Where a servo's lead leaves the case, something has to keep dust out and stop a tug from reaching the solder joints. The lead is flat, three 1.2 mm cores side by side, and passes a notch 6.0 wide and 3.1 mm high in a 1.1 mm end wall, closed when the cover is screwed on; behind the wall the same 3.1 mm height continues between floor and ribs for 1.9 mm, up to a low rib. Nothing may stick out past the wall, since the servo tilts through a tight cut-out, and 200,000 are needed a year.

The screws that close the case can do the gripping if the part is soft and a little too tall. I mould it in thermoplastic elastomer, 3.7 mm high for a 3.1 mm gap, so it is squeezed by 0.6 mm over its whole length and presses on the lead.

The passage is a rounded slot of 3.5 x 1.1 mm, 0.1 mm tight on the lead before any squeeze. A flat side core forms it.

Behind the wall is a flange 8.0 mm wide and 1.8 mm thick. It overlaps the notch by 1.0 mm at each side and takes an outward tug, while the low rib stops an inward push. The neck is 0.7 mm long, 0.4 mm less than the wall's thickness, because the squeeze lengthens it. The elastomer keeps its volume and the neck already fills the notch's width, so its section of 18.6 mm² must fit into the 14.6 mm² left round the lead, and the neck can grow to 1.28 times its length. A neck as long as the wall is thick would reach 1.4 mm and bulge 0.3 mm past the wall, which is not allowed. At 0.8 mm it would reach 1.0 mm, but moulded 0.1 mm too long it would still stand out. At 0.7 mm it grows to 0.9 mm, and with the same error to 1.0 mm, so it stays inside the wall's outer face. The holding force still has to be tested.

The part in FreeCAD (millimetres):

```python
"""Grommet. Along x, as moulded; its flange bears on the inside of the end wall at x = 0"""

import FreeCAD as App
import Part
from FreeCAD import Vector

corner_r = 0.8
cover_z = 2.0
wall = 1.1
cover_lip_z = 6.2
core_d = 1.2
floor_z = cover_z + wall
notch_w, notch_h = 6.0, cover_lip_z - floor_z
flange_w, flange_t, neck_l = 8.0, 1.8, 0.7  # squeezed, the neck grows to 0.9 and stays within the wall
squeeze, lead_grip = 0.6, 0.1  # the case screws squeeze the grommet, whose passage is already tight on the lead


def passage_outline():
    """The lead's way through the grommet."""
    r = (core_d - lead_grip) / 2
    y = (3 * core_d - lead_grip) / 2 - r
    return Part.Face(Part.Wire([
        Part.LineSegment(Vector(0, -y, -r), Vector(0, y, -r)).toShape(),
        Part.Arc(Vector(0, y, -r), Vector(0, y + r, 0), Vector(0, y, r)).toShape(),
        Part.LineSegment(Vector(0, y, r), Vector(0, -y, r)).toShape(),
        Part.Arc(Vector(0, -y, r), Vector(0, -y - r, 0), Vector(0, -y, -r)).toShape(),
    ]))


height = notch_h + squeeze
flange = Part.makeBox(flange_t, flange_w, height, Vector(-flange_t, -flange_w / 2, -height / 2))
flange = flange.makeFillet(corner_r / 2, [e for e in flange.Edges if e.BoundBox.XLength > flange_t / 2])
neck = Part.makeBox(neck_l, notch_w, height, Vector(0, -notch_w / 2, -height / 2))
grommet = flange.fuse(neck).removeSplitter()

passage = passage_outline().translated(Vector(neck_l, 0, 0)).extrude(Vector(-neck_l - flange_t, 0, 0))
grommet = grommet.cut(passage)

result = grommet
Part.show(result)
```
